One pin design should serve both hinges on top of a robotic mower, the lid's and the stop button's: 40,000 a year.

Measured from the hinge's middle, the outer plastic lugs are centred 36.3 mm to each side and are 4 mm thick. The left lug's hole is 4.95 mm, the right one's 5.1. Between them the moving part's eyes have 5.3 mm holes; the button's eyes sit 32.4 mm out, and the lid's hinge has further lugs with 5.1 mm holes between its eyes. Beyond each outer lug at least 10 mm is free, and the way in from the left is a 5.4 mm hole through the side wall.

The pin goes in by hand press after the parts are in place, through holes it can't see, and must stay put. A slapped button loads it with 100 N, shared by two eyes. Rain reaches it.

A straight 5.0 mm pin does all three jobs that the holes ask for. It is 0.05 mm oversize in the left lug, where a knurl on its end helps it grip, slides in the right one, and leaves the eyes free to turn.

I make it 80 mm long. The lugs' outer faces are 76.6 mm apart, so each end stands 1.7 mm proud and both lugs bear over their full thickness even if the pin isn't pressed quite central.

Both ends have a 0.5 mm chamfer. The leading one finds its way through the row of holes; the knurled end must go in last.

A plain pin would have only the 0.05 mm press to hold it, in plastic that slackens with time. So one end has a straight knurl 6 mm long, rolled up to 5.15 mm: the left lug ends 5.7 mm from the pin's end, so the knurl spans it, and it still passes the 5.4 mm hole in the wall. Its 32 ridges bite 0.1 mm deep into the lug, which keeps the pin from turning with the eyes and working its way out.

Strength is ample: 50 N at each eye, 3.9 mm from the lug's middle, gives 195 N mm, or 16 MPa in a 5 mm section. Stainless 304 is for the rain. Cut from wire and pointed in a header, it needs no turning.

The part in CadQuery (millimetres):

```python
"""Hinge pin, along z from its leading end; the hinge's middle is at z = 40. The knurl is at the z = 80 end."""

import cadquery as cq

HINGE_PIN_D = 5
HINGE_PIN_L = 80
HINGE_PIN_KNURL, KNURL_D, KNURL_RIDGES, KNURL_DEPTH = 6, 5.15, 32, 0.2  # length, size over the ridges, their number and height
KNURL_Z = HINGE_PIN_L - HINGE_PIN_KNURL
HINGE_PIN_PROFILE = [(0, 0), (HINGE_PIN_D / 2 - 0.5, 0), (HINGE_PIN_D / 2, 0.5), (HINGE_PIN_D / 2, KNURL_Z), (KNURL_D / 2, KNURL_Z),
                     (KNURL_D / 2, HINGE_PIN_L - 0.5), (KNURL_D / 2 - 0.5, HINGE_PIN_L), (0, HINGE_PIN_L)]

# One groove between two ridges; it runs out 0.2 into the plain shank
root, h = KNURL_D / 2 - KNURL_DEPTH, KNURL_DEPTH + 0.04
groove = (
    cq.Workplane("XY", origin=(0, 0, KNURL_Z - 0.2))
    .polyline([(root, 0), (root + h, -h), (root + h, h)])
    .close()
    .extrude(HINGE_PIN_KNURL + 1)
)
grooves = (
    cq.Workplane("XY")
    .polarArray(0, 0, 360, KNURL_RIDGES)
    .eachpoint(lambda loc: groove.val().moved(loc))
)

pin = (
    cq.Workplane("XZ")
    .polyline(HINGE_PIN_PROFILE)
    .close()
    .revolve(360, (0, 0), (0, 1))
    .cut(grooves)
)

result = pin
```
